- Job: closes the lower end of a robot's vertical slide, guides the foot of its ball screw and stops the carriage.
- Datum: housing's lower end z = 0; its back y = 0, forward positive; middle x = 0.
- Housing: 94 wide, 55 deep. Inside, back wall at y = 6, lips at x = ±41.5. M4 screws come through the back at x = 3 and 35, z = 8.
- Front cover: inner face y = 59.5, M3 screws at x = ±11, z = 5.
- Screw at x = 19, y = 24: bearing 22 × 7, top at z = 16, free to slide endways; shaft end at z = 6.
- Guide block: comes down to z = 8.3, and 3 lower when the buffer is squeezed, within x = −39.5 to −5.5 and up to y = 42.
- Buffer: 12 × 10, M4 stud, base at x = 19, y = 47, z = 10.
- Load: 1.5 kN down on the buffer, which gives 3 mm at 500 N/mm when the loaded carriage runs into it at full speed.
- 300 a year.

One milled piece of 6061-T6 does three jobs, so bearing, buffer and cover all refer to the same housing. A 9 mm plate closes the end, and a step 10 mm high fits inside.

The guide block comes down to z = 8.3, below the step's top. So the step is cut away there down to the plate, with 2.5 mm to spare at the side and 1.5 in front.

Round the screw, a pad rises to z = 16. It gives the bearing its full width and puts the M4 threads at half height. The 22 mm seat is 11 deep, 4 more than the bearing, so the shaft end and its clip hang free and the screw can grow with heat.

The buffer's 1.5 kN act 41 ahead of the back wall, 62 N m. The M4 screws hold this over only 8 mm of height, about 3.8 kN each. Countersunk screws of class 10.9 break at 7.3 kN and can bear that; class 8.8 would come close to yielding, so the screws must be 10.9. It is the hardest-worked joint here.

The model, in CadQuery:

```python
"""Z foot block. Closes the housing below, and holds the screw's floating bearing; it is cut away where the lower rail block comes down.
Here the housing's lower end is at z = 6, not 0, and y runs backward, so all that lies ahead of the housing's back has a negative y."""

import math
import cadquery as cq

SIDES = (-1, 1)

PITCH = {3: 0.5, 4: 0.7, 5: 0.8, 6: 1, 8: 1.25}
LEAD_IN = 0.5
BLOCK_15 = (34, 28, 4.3, 61.4, 39.4, 26, 5)
Z_HALF_W, Z_DEPTH, Z_LIP_X, Z_COVER_HALF_W, Z_CROWN_HALF_W, Z_CROWN_Y, Z_COVER_T = 47, 55, 41.5, 35, 20, -62, 2.5
Z_BACK_T = 6
Z_BLOCK_HALF_W = 41
Z_FOOT_PLATE = (-3, 6)
Z_FOOT_STEP, Z_FOOT_PAD = 16, 22
Z_RAIL_X = -22.5
Z_RAIL_Y = -14
SCREW_X = 19
SCREW_Y = -24
Z_CARRIAGE_Y = Z_RAIL_Y - BLOCK_15[1]
Z_CARRIAGE_T = 10


def symmetric(half):
    """A whole outline from one half of it."""
    return half + [(-x, y) for x, y in reversed(half)]


def tapped(seats, d, depth):
    """A thread below each seat; a blind one ends in its core hole."""
    core, bottom = (d - PITCH[d]) / 2, -depth - 2 * PITCH[d]
    tip = bottom - core * math.tan(math.radians(20))
    thread = (
        cq.Workplane("XZ")
        .polyline([(0, 0), (d / 2, 0), (d / 2, -depth), (core, -depth), (core, bottom), (0, tip)])
        .close()
        .revolve(360, (0, 0, 0), (0, 1, 0))
        .val()
    )
    return seats.eachpoint(lambda place: thread.moved(place), True)


beside, before = Z_RAIL_X + BLOCK_15[0] / 2 + 2.5, Z_CARRIAGE_Y - 1.5
w, nose = Z_BLOCK_HALF_W, Z_CROWN_Y + Z_COVER_T

plate = (
    cq.Workplane("XY", origin=(0, 0, Z_FOOT_PLATE[0]))
    .polyline(symmetric([
        (Z_CROWN_HALF_W, Z_CROWN_Y),
        (Z_COVER_HALF_W, Z_CROWN_Y + 3.5),
        (Z_LIP_X, -Z_DEPTH),
        (Z_HALF_W, -Z_DEPTH),
        (Z_HALF_W, 0),
    ]))
    .close()
    .extrude(Z_FOOT_PLATE[1] - Z_FOOT_PLATE[0])
    .edges("|Z and (<X or >X)")
    .fillet(2)
)

# Fills the housing's front and right; the last corners lead round the rail.
block = (
    cq.Workplane("XY", origin=(0, 0, Z_FOOT_PLATE[1]))
    .polyline([
        (-w, -52),
        (1 - Z_CROWN_HALF_W, nose),
        (Z_CROWN_HALF_W - 1, nose),
        (w, -52),
        (w, -Z_BACK_T),
        (beside, -Z_BACK_T),
        (beside, before),
        (-w, before),
    ])
    .close()
    .extrude(Z_FOOT_STEP - Z_FOOT_PLATE[1])
    .edges("|Z")
    .edges(cq.selectors.NearestToPointSelector((beside, before, (Z_FOOT_PLATE[1] + Z_FOOT_STEP) / 2)))
    .fillet(3.5)
)

pad = cq.Workplane("XY", origin=(beside, SCREW_Y - 15, Z_FOOT_STEP)).box(
    w - beside, -Z_BACK_T - (SCREW_Y - 15), Z_FOOT_PAD - Z_FOOT_STEP, centered=False
)

bearing = cq.Workplane("XY", origin=(SCREW_X, SCREW_Y, Z_FOOT_PAD)).circle(22 / 2).extrude(-11)  # 608

end_z = (Z_FOOT_PLATE[1] + Z_FOOT_PAD) / 2
end_seats = cq.Workplane("ZX", origin=(0, -Z_BACK_T, 0)).pushPoints([(end_z, x) for x in (3, 35)])
cover_z = (Z_FOOT_PLATE[1] + Z_FOOT_STEP) / 2
cover_seats = cq.Workplane("XZ", origin=(0, nose, 0)).pushPoints([(side * 11, cover_z) for side in SIDES])
buffer_seat = cq.Workplane("XY", origin=(0, 0, Z_FOOT_STEP)).pushPoints([(SCREW_X, Z_CARRIAGE_Y - Z_CARRIAGE_T / 2)])

result = (
    plate.union(block)
    .union(pad)
    .cut(bearing)
    .faces(">Z")
    .edges("%CIRCLE")
    .chamfer(LEAD_IN)
    .cut(tapped(end_seats, 4, 7.5))
    .cut(tapped(cover_seats, 3, 7))
    .cut(tapped(buffer_seat, 4, 9))
)
```
